The two ends of a bent landing-gear tube on the left side of a spraying drone, seen from the front, need a holder each under the frame, 800 a year in all. Taking the centre of the mounting face as datum, the frame is 40 mm wide there and has M5 threads 12 mm to either side and 27 mm fore and aft; the 22 mm tube's axis crosses the face 6 mm inboard and 9 mm aft, leans 14.5° outboard and, in that leaning plane, 16.5° forward, and the tube ends 13 mm down this axis, with a hole for an M4 cross bolt 34 mm down, square to the leaning plane. In a hard landing the ground pushes up with 375 N, about 80 mm to the side of the holder's mouth, and mud and spray get everywhere.

A leg that leans two ways meets a flat frame, so the piece is a flange with an inclined boss. I mill it from 6061-T6 block: the compound angle is only a matter of setting up, and 800 a year don't call for a casting pattern.

The landing gives 375 N × 80 mm = 30 N m. The bore is 22.2 mm and holds the tube over 35 mm, so the couple inside it is about 1.3 kN. The boss is 29 mm square with rounded corners, which leaves 3.4 mm of wall at its thinnest. A chamfer at the mouth helps the tube in, and a 4.5 mm cross hole takes the bolt.

The flange is 40 × 66 × 5 mm. The body above the boss is only 41 mm long, so the heads of the M5 screws stand about 2 mm clear of it and can be tightened before the leg goes in.

The model, in build123d:

```python
"""Left socket."""

import math
from build123d import *

RAIL_W = 40
LEG_D = 22
LEG_SPLAY = 14.5
LEG_RAKE = 16.5
SOCKET_FLANGE = (RAIL_W, 66, 5)
SOCKET_BODY = 41
LEG_TOP = (-6, 9)
SOCKET_SCREWS = [(x, y) for x in (-12, 12) for y in (-27, 27)]
SOCKET_BOSS, LEG_FROM, SOCKET_FROM, LEG_BOLT_AT, SOCKET_TO = 29, 13, 20, 34, 48  # the boss's width, then four places along the leg
DOWN = (0, 0, -1)


def drill(points, way, d, depth):
    add([Solid.make_cylinder(d / 2, depth, Plane(p, z_dir=way)) for p in points], mode=Mode.SUBTRACT)


def lead_in(points, way, d, size=0.5):
    add([Solid.make_cone(d / 2 + size, d / 2 - 0.2, size + 0.2, Plane(p, z_dir=way)) for p in points], mode=Mode.SUBTRACT)


def leg_frame():
    """In the socket: z runs down the leg, x is square to the plane of the loop."""
    splay, rake = math.radians(LEG_SPLAY), math.radians(LEG_RAKE)
    return Plane((*LEG_TOP, 0), x_dir=(math.cos(splay), 0, math.sin(splay)), z_dir=(math.sin(splay) * math.cos(rake), -math.sin(rake), -math.cos(splay) * math.cos(rake)))


hand = -1

leg, (width, length, thick) = leg_frame(), SOCKET_FLANGE
with BuildPart() as socket:
    with BuildSketch():
        RectangleRounded(width, SOCKET_BODY, 6)
    extrude(amount=-40)
    split(bisect_by=leg.offset(SOCKET_FROM), keep=Keep.BOTTOM)
    with BuildSketch():
        RectangleRounded(width, length, 6)
    extrude(amount=-thick)
    with BuildSketch(leg.offset(SOCKET_FROM)):
        RectangleRounded(SOCKET_BOSS, SOCKET_BOSS, 10)
    extrude(amount=SOCKET_TO - SOCKET_FROM)
    drill([leg.offset(SOCKET_TO).origin], -leg.z_dir, LEG_D + 0.2, SOCKET_TO - LEG_FROM)
    lead_in([leg.offset(SOCKET_TO).origin], -leg.z_dir, LEG_D + 0.2)
    drill([leg.from_local_coords((SOCKET_BOSS / 2, 0, LEG_BOLT_AT))], -leg.x_dir, 4.5, SOCKET_BOSS)
    drill([(x, y, 0) for x, y in SOCKET_SCREWS], DOWN, 5.5, thick)

result = socket.part if hand > 0 else mirror(socket.part, Plane.XZ)
```
